This is the bottom length of a small wind turbine's mast, and we need 3,000 a year. Heights are from its bottom end, where the tower builder joins on to a 48.3 mm tube. The upper mast slips over its top with a socket whose mouth is 199 mm up: the bore is 48.1 mm there and narrows by 1 in 30 on the diameter until its floor at 309 mm. The joint must wedge without play and come apart again. An M4 set screw in the socket, 8 mm above the mouth, must find a hold that stops the socket turning, though the socket may seat 3 to 11 mm higher than nominal. Three 6.1 mm leads run down inside. The worst wind pushes with 230 N, 1,400 mm up. It stands in the rain for years.

The socket sets the top end, so the main choice is the wall. I saw the piece from 48.3 × 4 mm S355 tube and turn a matching 1:30 taper from 193 mm up. It ends at 304 mm, 5 mm short of the socket's floor, so that the taper seats first. Its tip is 44.6 mm across, which leaves 2.15 mm of wall; a 2 mm tube would be down to 0.15 mm.

A milled keyway, 5 mm wide and 19 mm long, takes the set screw. It runs from 203.5 to 222.5 mm, which covers the screw at every height where the socket may seat. At the bottom end the wind bends the tube with 230 × 1.4 = 322 N m, or 56 MPa on 5.7 cm³, far below yield. The whole piece is galvanised against rain, inside too.

CAD program (CadQuery, mm):

```python
"""Lower mast."""

import cadquery as cq

EDGE = 0.5  # broken edges of turned pieces
MAST_D = 48.3  # 1-1/2 in pipe size (ISO 4200)
LOWER_MAST_WALL = 4
BELL_Z = 199  # mouth of the slip joint
BELL_BORE = 48.1  # at its mouth
JOINT_TAPER = 1 / 30  # on the diameter: the bell wedges on the lower mast's end, which alone sets its height
JOINT_DRAW = 5  # left over the lower mast's end, so that the taper seats first
BELL_DEPTH = 110
BELL_SCREW_Z = 8  # above the mouth
MAST_KEYWAY = (5, 19, 1.2)  # wide, long, deep at the screw
MAST_KEYWAY_RISE = 6  # of its middle above the screw
LOWER_MAST_LENGTH = BELL_Z + BELL_DEPTH - JOINT_DRAW
LOWER_MAST_TIP = BELL_BORE - (BELL_DEPTH - JOINT_DRAW) * JOINT_TAPER
KEYWAY_FLOOR = (BELL_BORE - BELL_SCREW_Z * JOINT_TAPER) / 2 - MAST_KEYWAY[2]
KEYWAY_Z = BELL_Z + BELL_SCREW_Z + MAST_KEYWAY_RISE

bore, run_out = MAST_D / 2 - LOWER_MAST_WALL, BELL_Z - (MAST_D - BELL_BORE) / JOINT_TAPER
mast = (
    cq.Workplane("YZ")
    .polyline([
        (bore, 0),
        (MAST_D / 2, 0),
        (MAST_D / 2, run_out),
        (LOWER_MAST_TIP / 2, LOWER_MAST_LENGTH),
        (bore, LOWER_MAST_LENGTH),
    ])
    .close()
    .revolve(360, (0, 0, 0), (0, 1, 0))
    .faces(">Z")
    .edges(cq.selectors.RadiusNthSelector(-1))
    .fillet(EDGE)
)
keyway = (
    cq.Workplane("YZ", origin=(KEYWAY_FLOOR, 0, KEYWAY_Z))
    .slot2D(MAST_KEYWAY[1], MAST_KEYWAY[0], 90)
    .extrude(LOWER_MAST_WALL)
)

result = mast.cut(keyway)
```
